- Journal for the far end of a tilting cradle in a CNC rotary table. It holds the turning axis's motor inside and swings with it through 162°.
- Datum: cradle's end face and the tilt axis, table level.
- Cradle end: from 130 mm in front of the axis to 107 mm behind, 107 mm below to 31 mm above. An oil-filled spur gear room opens in it; so do an air port (28 mm behind the axis, 69.5 below), breather (58, 14) and vent (0, 83).
- Worm axis: 88 mm in front of the tilt axis, 31 mm below. The motor's axis lies 60.75 mm from it, at any angle.
- Motor: 88 mm square with 5 mm corner chamfers, spigot 80 mm, four M6 on 100 mm; mounting face 11 mm out.
- Bearing: 200 × 250 × 24, 50 to 74 mm out; its place along the axis is set by the outer support.
- Lip seal: 200 mm shaft, 33 to 48 mm out.
- Support's inner face: 30 mm out.
- Stop dogs: two, each held by four M5 screws 18° apart on a 188 mm circle, 102 mm out. They are 24 mm wide where they meet a fixed 12 mm pin, 138 mm from the tilt axis and 25° above level at the rear, with the table tilted 36° back or 126° forward.
- Load: 2.7 kN at the bearing. Coolant and chips.
- 300 a year.

The motor decides the bore. Level with the worm, its corner would reach 100 mm from the tilt axis. Swung 19° up round the worm it reaches 86 mm, and clears a 180 mm bore by about 4 mm. That leaves a 10 mm wall inside the 200 mm bearing.

Strength is ample: 2.7 kN × 40 mm = 108 N m at the tube's root, on a section modulus of 270,000 mm³, is 0.4 MPa.

A wide flange on a thin tube suits a casting; boring the 180 mm hole from solid would cut away 18 kg. The steel is 42CrMo4 because the seal's track is hardened to 54 HRC, then ground with the bearing seat. The seat has no shoulder, so the bearing can settle where the support puts it. The outer end is reduced to 198 mm, with a cone up to the seat, for fitting seal and bearing.

The flange is 22 mm thick, 8 mm short of the support. Inside the tube an 11 mm floor seats the motor and closes the gear room. Two dowels set the gear centres.

Two leaks are stopped at the motor. An 80 mm spigot bore right through the floor would leave a joint only 2.2 mm wide below the cradle's top edge, too narrow to hold the gear room's oil. So the bore is 80 mm for the first 5 mm from the motor's face and 60 mm for the other 6 mm: the pinion, 57 mm over its teeth, still passes, and the joint is 12 mm wide. The uppermost M6 hole comes out 2.7 mm above the same edge, open to coolant, so its screw goes in with thread sealant.

The part in build123d (millimetres):

```python
"""Journal. x runs to the rear, y up, z outward along the tilt axis; the cradle's end face is at z = 124, the tilt axis at x = 0, y = 31."""

from math import asin, cos, degrees, radians, sin
from build123d import *


class Holes:
    def __init__(self, at, way, d, depth, pitch=0, seat=None, sink=0, through=False, ream=False):
        self.at, self.way, self.d, self.depth = at, way, d, depth
        self.pitch, self.seat, self.sink, self.through, self.ream = pitch, seat, sink, through, ream


UP = (0, 0, 1)
DOWN = (0, 0, -1)


def polar(r, angle):
    return r * cos(radians(angle)), r * sin(radians(angle))


def circle(d, count, z, start=0):
    return [(*polar(d / 2, start + 360 * k / count), z) for k in range(count)]


def level(points, z):
    return [(p[0], p[1], z) for p in points]


TILT_MIN = -30
TILT_MAX = 120
OVERTRAVEL = 6  # degrees, from each end of the working range to the stop
PRESS_FIT = 0.02
DOWEL_SLIP = 8.03
RUN_OUT = 2  # pitches of drilled hole under a thread
BOX_FRONT, BOX_REAR, BOX_END = 62, -76, 124
MODULE = 2
WHEEL_TEETH = 72
WORM_PITCH_D = 32
CENTRES = (MODULE * WHEEL_TEETH + WORM_PITCH_D) / 2
SPUR_MODULE = 1.5
PINION_TEETH = 36
GEAR_TEETH = 45
SPUR_CENTRES = SPUR_MODULE * (PINION_TEETH + GEAR_TEETH) / 2
MOTOR_FACE = 135
MOTOR_SWING = 19
MOTOR_SPIGOT = 80
SPIGOT_DEPTH = 5
PINION_ROOM = 60  # through the rest of the floor: the pinion passes, and the joint round the gear room stays wide
MOTOR_CIRCLE = 100
MOTOR_GLAND = (84, 1.15)
PORTS = ((42, -38.5), (16, -52), (62, -4)), ((28, -38.5), (0, -52), (58, 17))  # brake air, the springs' vent, oil breather; this part uses the second set, in the cradle's end
AXIS_Z = 31
CRADLE_FRONT = -130
CRADLE_BACK = 107
CRADLE = [(CRADLE_FRONT, BOX_FRONT, 2), (CRADLE_FRONT, -44, 2), (-102, BOX_REAR), (CRADLE_BACK, BOX_REAR, 2), (CRADLE_BACK, BOX_FRONT, 2)]
JOURNAL_R, JOURNAL_FLANGE, JOURNAL_D, JOURNAL_BORE, JOURNAL_SEAT, JOURNAL_END, JOURNAL_BLEND = 105, 146, 200, 180, 198, 226, 9
JOURNAL_TUBE = [(JOURNAL_D / 2 + PRESS_FIT / 2, JOURNAL_FLANGE), (JOURNAL_D / 2 + PRESS_FIT / 2, JOURNAL_SEAT),
                (99, JOURNAL_SEAT + 4), (99, JOURNAL_END - 2), (98, JOURNAL_END)]  # seal and bearing slip over the end and up the cone
JOURNAL_SCREWS, LUG_SCREWS, JOURNAL_PINS = [(74, 46), (36, 46), (58, -20), (-24, -41)], [(-116, 46), (-98, -52)], [(80, 8), (-44, -34)]
STOP_ANGLE = 25
STOP_R = 138
STOP_D = 12
DOG_HALF = 12
DOG_LEAD = OVERTRAVEL + degrees(asin((DOG_HALF + STOP_D / 2) / STOP_R))
DOG_ANGLES = STOP_ANGLE - TILT_MIN + DOG_LEAD, STOP_ANGLE - TILT_MAX - DOG_LEAD
DOG_CIRCLE, DOG_SCREWS = 188, (-27, -9, 9, 27)


def motor_centre(swing):
    u, v = polar(SPUR_CENTRES, swing)
    return u - CENTRES, v


def motor_seat_holes(swing, pins, ports, top):
    """Motor threads, dowel holes, and the ways to the ports."""
    (u, v), (air, vent, breather) = motor_centre(swing), level(ports, top)
    return [Holes([(u + x, v + y, z) for x, y, z in circle(MOTOR_CIRCLE, 4, MOTOR_FACE, 45 + swing)], DOWN, 6, MOTOR_FACE - BOX_END, 1, through=True),  # the uppermost comes out above the cradle: thread sealant
            Holes(level(pins, top), DOWN, DOWEL_SLIP, top - BOX_END, through=True, ream=True),
            Holes([air, breather], DOWN, 22, top - BOX_END, through=True), Holes([vent], DOWN, 5, top - BOX_END, through=True)]


def sunk_holes(screws, top):
    return Holes(level(screws, top), DOWN, 9, top - BOX_END, seat=(14, top - MOTOR_FACE), through=True)


JOURNAL_EARTH = Holes([(-57, AXIS_Z + 75, JOURNAL_END)], DOWN, 4, 9, 0.7)
JOURNAL_HOLES = [
    *motor_seat_holes(MOTOR_SWING, JOURNAL_PINS, PORTS[1], MOTOR_FACE), sunk_holes(LUG_SCREWS, JOURNAL_FLANGE),
    Holes(level(JOURNAL_SCREWS, MOTOR_FACE), DOWN, 9, MOTOR_FACE - BOX_END, through=True),
    Holes([(u, v + AXIS_Z, JOURNAL_END) for a in DOG_ANGLES for b in DOG_SCREWS for u, v in [polar(DOG_CIRCLE / 2, a + b)]], DOWN, 5, 13, 0.8), JOURNAL_EARTH,
]


def corners(steps):
    z, points = steps[0], []
    for d, end in steps[1:]:
        points += [(d / 2, z), (d / 2, end)]
        z = end
    return points


def outline(points, plane=Plane.XY):
    """A polygon; a third number rounds its corner."""
    with BuildSketch(plane) as shape:
        Polygon(*[p[:2] for p in points], align=None)
        for x, y, r in (p for p in points if len(p) == 3):
            fillet(shape.vertices().sort_by_distance((x, y, 0))[0], r)
    return shape.sketch


def rod(d, low, high, at=(0, 0), plane=Plane.XY, mode=Mode.ADD):
    with Locations(plane.location * Pos(*at, (low + high) / 2)):
        Cylinder(d / 2, abs(high - low), mode=mode)


def bore(d, low, high, at=(0, 0), plane=Plane.XY):
    rod(d, low, high, at, plane, Mode.SUBTRACT)


def drill(*patterns):
    for h in patterns:
        runs = [h.seat] if h.seat else []
        runs.append((h.d, h.depth))
        if h.pitch and not h.through:
            runs.append((h.d - h.pitch, h.depth + RUN_OUT * h.pitch))
        points = corners((0, *runs))
        if h.sink:
            points[:1] = (h.sink / 2, 0), (h.d / 2, (h.sink - h.d) / 2)
        tool = revolve(outline([(0, 0), *points, (0, runs[-1][1])], Plane.XZ), mode=Mode.PRIVATE)
        with Locations(*[Plane(p, z_dir=h.way) for p in h.at]):
            add(tool, mode=Mode.SUBTRACT)


def bore_motor_seat(swing):
    bore(PINION_ROOM, BOX_END, MOTOR_FACE, motor_centre(swing))
    bore(MOTOR_SPIGOT, MOTOR_FACE - SPIGOT_DEPTH, MOTOR_FACE, motor_centre(swing))
    bore(MOTOR_GLAND[0], MOTOR_FACE - MOTOR_GLAND[1], MOTOR_FACE, motor_centre(swing))


def journal_outline():
    with BuildSketch() as flange:
        add(outline(CRADLE))
        with Locations((0, AXIS_Z)):
            Circle(JOURNAL_R)
        fillet([v for v in flange.vertices() if abs(v.Y - BOX_FRONT) < 0.01 and abs(v.X) < JOURNAL_R - 1], JOURNAL_BLEND * 2 / 3)
    return flange.sketch


def ring(*points):
    with BuildPart() as part:
        revolve(outline(points, Plane.XZ))
    return part.part


with BuildPart() as journal:
    extrude(Pos(0, 0, BOX_END) * journal_outline(), JOURNAL_FLANGE - BOX_END, UP)
    add(Pos(0, AXIS_Z) * ring((0, JOURNAL_FLANGE), *JOURNAL_TUBE, (0, JOURNAL_END)))
    bore(JOURNAL_BORE, MOTOR_FACE, JOURNAL_END, (0, AXIS_Z))
    bore_motor_seat(MOTOR_SWING)
    drill(*JOURNAL_HOLES)

result = journal.part
```
